- Job: press the folded braid of a screened cable up against a fixed metal hood, so that the screen passes into the jack's shell.
- Datum: y from the jack's front face along the cable's axis; z up from that axis; mm.
- Hood: roof at z 4.6, ending at y 34.5. Cables measure 6 to 8.5 over the braid.
- Guide: a slot in the hinged wing below, x ±5.45, y 25.35 to 26.85, floor at z -8.3. After fitting, two lugs close its ends above z -0.6, outside x ±4.85.
- The wing's rear wall ends at y 27.9.
- Springs: two coils, 2 in diameter, standing on the floor at x ±2.1, y 26.1, each in an upright 2.2 bore that cuts into the slot's front and rear walls over their full height. These walls are hollowed for cable and trough: at x ±2.1 the front one ends at z -4.1, the rear one at z -4.8. They are 6.6 long when this piece is at the top of its travel, and together push with 1.8 N there and up to 5.6 N lower down.
- A 2.5 wide cable tie goes round hood and saddle behind the wing.
- 500,000 a year, indoors.

Cables vary by 2.5 mm, so the saddle moves. Its trough starts 5.8 below the hood's roof and can drop 3.0 to the slot's floor, which gives an opening of 5.8 to 8.8.

It is a shallow trough curved to R4.6, 9 long with a 0.9 wall, on a flat foot 1.2 thick. The foot has 0.15 clearance on each face of the slot. Its shoulders at z -0.6 stop under the lugs, while a narrower neck, 7.2 wide, passes between them.

The spring pockets are 2.2 wide, more than the foot's thickness, so they are open front and back. The openings are 1.9 wide, too narrow for the coils of 2 to slip out where the foot stands above the slot's walls; lower down the bores guide the coils. They open downward, so the die needs no side core.

A 0.5 lip at the rear end keeps the tie from sliding off. The part is die-cast zinc, nickel plated: it conducts, and a two-part die forms it in one straight pull.

The part in CadQuery (millimetres):

```python
"""Shield saddle."""

import cadquery as cq

DRAFT = 0.6
PLAY = 0.1
TOP = 9.2
PLATE = 0.9
WING_ROOF = TOP - PLATE
CABLE_R, TAIL_END, LIP = 4.6, 34.5, 0.8
TROUGH_X, TROUGH_TOP, TROUGH_LOW, TROUGH_WALL, TROUGH_LIP = 3.4, -0.1, -1.2, 0.9, 0.5
FOOT_X, FOOT_NECK, FOOT_Y, FOOT_END, FOOT_TOP = 5.3, 3.6, 25.5, 26.7, -0.6
SADDLE_TRAVEL = 3  # hood and saddle open from 5.8 to 8.8, for cables of 6 to 8.5
COIL_D = 2
COIL_L = 6.6
COIL_X = 2.1
COIL_PLACES = [(x, (FOOT_Y + FOOT_END) / 2) for x in (COIL_X, -COIL_X)]


def across(y):
    """The plane at y, with x and z as its axes; it looks toward the front."""
    return cq.Workplane("XZ", origin=(0, y, 0))


def both_sides(half):
    """The points of a symmetric outline, from those of its right half."""
    return half + [(-x, z) for x, z in reversed(half)]


def block(x, start, end, depth):
    """A block that hangs from the top of the trough, narrowing by the draft angle."""
    return (
        cq.Workplane("XY", origin=(0, (start + end) / 2, TROUGH_TOP))
        .rect(2 * x, end - start)
        .extrude(-depth, taper=DRAFT)
    )


def trough_round(extra, start, end):
    """A cylinder about the cable that lies in the shield saddle."""
    return across(end).center(0, TROUGH_LOW + CABLE_R).circle(CABLE_R + extra).extrude(end - start)


def coil_rooms(height):
    """The bores of the saddle's springs"""
    return (
        cq.Workplane("XY", origin=(0, 0, -WING_ROOF))
        .pushPoints(COIL_PLACES)
        .circle(COIL_D / 2 + PLAY)
        .extrude(height)
    )


trough = trough_round(TROUGH_WALL, FOOT_Y, TAIL_END).intersect(block(TROUGH_X, FOOT_Y, TAIL_END, 3))

# Lip that keeps the cable tie on
lip = trough_round(TROUGH_WALL + TROUGH_LIP, FOOT_Y, TAIL_END).intersect(
    block(TROUGH_X + TROUGH_LIP, TAIL_END - LIP, TAIL_END, 3)
)

# Foot that slides in the lower wing, lifted against the cable's braid by two springs
shape = both_sides([(FOOT_NECK, TROUGH_TOP), (FOOT_NECK, FOOT_TOP), (FOOT_X, FOOT_TOP), (FOOT_X, -TOP)])
foot = block(FOOT_X, FOOT_Y, FOOT_END, WING_ROOF + TROUGH_TOP - SADDLE_TRAVEL).intersect(
    across(FOOT_END).polyline(shape).close().extrude(2)
)

result = (
    trough.union(lip)
    .union(foot)
    .cut(trough_round(0, FOOT_Y, TAIL_END))
    .cut(coil_rooms(COIL_L))
)
```
